Four round openings on a robot's linkage need the same cover. Behind three of them a pin turns in greased roller bearings. The fourth is a plain recess 4 mm deep.

Taking the housing's face as zero:
- opening 80 mm across
- four M5 threads, 12 mm deep, on a 93 mm circle
- at the three pivots, a turning nut 68 mm across stands 2.9 mm out of the face, and the pin's end 4 mm
- nothing may rub, and grease must stay in
- the covers are in full view and get wiped down, so no screw heads should stick out
- no load but the grease's pressure
- light, since all four ride on the moving linkage

Needed: 1,200 a year.

One cap for all four places has to clear the pin and still fit the shallow recess. A 3 mm spigot of 79.9 mm centres it and stays inside the 4 mm recess.

Inside, I turn a pocket 72 mm across, whose floor is 6 mm above the housing's face. That gives 2 mm round the nut and 2 mm over the pin's end. The cap is 12 mm thick, so 6 mm of roof remains.

Its diameter of 108 mm surrounds the counterbores on the 93 mm circle. They are 6 mm deep and sink the M5 heads. The 6 mm left beneath lets a 16 mm screw reach 10 mm into the housing.

The spigot is a loose fit, 0.1 mm smaller than its opening, and grease would creep out past it and between bare faces. So at the three pivots I seal the rim with liquid gasket: a thin bead goes on the housing's face, wiped free of grease, inside the ring of screws, before the cap is screwed down. The plain recess holds no grease and needs none.

The load is trifling and the cap should be light, so it is turned from 6061-T6 bar. A 2 mm chamfer finishes the visible edge.

The part in CadQuery (millimetres):

```python
"""Pivot cap."""

import cadquery as cq

CLEAR = {3: 3.4, 4: 4.5, 5: 5.5, 6: 6.6, 8: 9, 10: 11, 12: 13.5, 16: 17.5, 20: 22}
HEAD = {3: 5.5, 4: 7, 5: 8.5, 6: 10, 8: 13, 10: 16, 12: 18, 16: 24, 20: 30}  # ISO 4762

PIVOT_BEARING = (50, 80, 20, 15.5)  # 32010
PIVOT_NUT = (50, 68, 12.9)
CAP_D, CAP_T, CAP_SPIGOT = 108, 12, 3

edge, top_edge = 0.3, 2
rim_r = CAP_D / 2
spigot_r = (PIVOT_BEARING[1] - 0.1) / 2
bore_r = (PIVOT_NUT[1] + 4) / 2

# At the pivots, liquid gasket seals the rim inside the ring of screws
result = (
    cq.Workplane("XZ")
    .polyline([
        (bore_r + edge, -CAP_SPIGOT),
        (spigot_r - edge, -CAP_SPIGOT),
        (spigot_r, -CAP_SPIGOT + edge),
        (spigot_r, 0),
        (rim_r - edge, 0),
        (rim_r, edge),
        (rim_r, CAP_T - top_edge),
        (rim_r - top_edge, CAP_T),
        (0, CAP_T),
        (0, 6),
        (bore_r, 6),
        (bore_r, -CAP_SPIGOT + edge),
    ])
    .close()
    .revolve(360, (0, 0, 0), (0, 1, 0))
    .faces(">Z")
    .workplane(origin=(0, 0, CAP_T))
    .polarArray(93 / 2, 45, 360, 4)
    .cboreHole(CLEAR[5], HEAD[5] + 2, 5 + 1)
)
```
